Busway conductors are copper channels, open below, and a joint clamps their ends from both sides. This piece keeps the channel from closing up. Lengths in mm from the blade's tip, heights from its lower edge.
- Inside gap 3.5; the flat cheeks end at height 23.25, where the back starts to curve.
- The clamp grips the last 54 and stays tight for decades.
- Two 3 mm copper rivets pass through at 18 and 65, height 11.
- The channel's back is notched from 53.4 to 65, down to height 20. A fixed tooth reaches down to 20.5 in it and may stand anywhere along it.
- Only 80 mm² of channel is left at the notch, so the piece should help carry 250 A, and 17 kA for 0.5 s, past it.
- Nothing may stand below the channel's edge.
- Needed: 100,000 a year.

The piece is loaded across its thickness for decades and has to conduct, so it is copper: a plastic would creep. At 100,000 a year it is blanked from strip 3.5 mm thick, which sets the gap with no machining, then tumbled and tinned.

It is 74 mm long, so it runs along the whole clamped length and on past the notch. It is 21 mm high and sits from 0.5 to 21.5 mm above the channel's edge, short of the curve in the back.

A slot 14 mm long and 2 mm deep in the upper edge, from 52.2 to 66.2 mm, keeps it below the notch's floor and clear of the tooth. What is left there, 19 x 3.5 = 66.5 mm², nearly doubles the copper at the notch.

The rivet holes are 3.2 mm, close to the strip's thickness, which a punch still stands. Outer corners have a 2 mm radius. The tip end is forked, 9 mm wide and 10 mm deep.

CAD program (FreeCAD, mm):

```python
"""Spacer. Fills a blade, so that the joint's clamp can't crush it.

x runs inward from the blade's tip. y points up from the rivets' height, 11 above the channel's lower edge.
"""

import FreeCAD as App
import Part
from FreeCAD import Vector

LENGTH = 3000
BLADE_OUT, FLANGE = 78, 5  # blade tip to the flange of the block that carries the tooth; that flange's thickness
HOUSING_L = LENGTH - 2 * (BLADE_OUT + FLANGE)
END = HOUSING_L / 2
GAP = 3.5
BAR_GROWTH = 4  # room for a warm conductor
SPACER_H, SPACER_R, FORK_W = 21, 2, 9
SPACER_L, FORK_L = 74, 10
RIVETS = (18, 65)  # from the blade's tip
RIVET_HOLE = 3.2
NOSE_L = 24
NOSE_END = FLANGE + NOSE_L
TOOTH_L = 7
TOOTH_PLAY = 0.6
ANCHOR_L = TOOTH_PLAY + TOOTH_L + BAR_GROWTH
ANCHOR_Y = END + NOSE_END + TOOTH_PLAY - ANCHOR_L / 2
SLOT_X, SLOT_W, SLOT_FLOOR, SLOT_R = LENGTH / 2 - ANCHOR_Y, 14, 8.5, 1  # the spacer clears the tooth

spacer = Part.makeBox(SPACER_L, SPACER_H, GAP, Vector(0, -SPACER_H / 2, -GAP / 2))

# Fork: a round-ended slot, open at the tip
r = FORK_W / 2
p1 = Vector(FORK_L - r, -r, -GAP)
p2 = Vector(FORK_L, 0, -GAP)
p3 = Vector(FORK_L - r, r, -GAP)
p4 = Vector(-FORK_L, r, -GAP)
p5 = Vector(-FORK_L, -r, -GAP)
outline = Part.Wire([
    Part.Arc(p1, p2, p3).toShape(),
    Part.LineSegment(p3, p4).toShape(),
    Part.LineSegment(p4, p5).toShape(),
    Part.LineSegment(p5, p1).toShape(),
])
spacer = spacer.cut(Part.Face(outline).extrude(Vector(0, 0, 2 * GAP)))

# Upright edges at both ends
ends = [
    e for e in spacer.Edges
    if abs(e.CenterOfMass.z) < 1e-4
    and (abs(e.CenterOfMass.x) < 1e-4 or abs(e.CenterOfMass.x - SPACER_L) < 1e-4)
]
spacer = spacer.makeFillet(SPACER_R, ends)

slot = Part.makeBox(SLOT_W, SPACER_H, 2 * GAP, Vector(SLOT_X - SLOT_W / 2, SLOT_FLOOR, -GAP))
corners = [
    e for e in slot.Edges
    if abs(e.CenterOfMass.z) < 1e-4 and abs(e.CenterOfMass.y - SLOT_FLOOR) < 1e-4
]
spacer = spacer.cut(slot.makeFillet(SLOT_R, corners))

for x in RIVETS:
    spacer = spacer.cut(Part.makeCylinder(RIVET_HOLE / 2, 2 * GAP, Vector(x, 0, -GAP)))

result = spacer
Part.show(result)
```
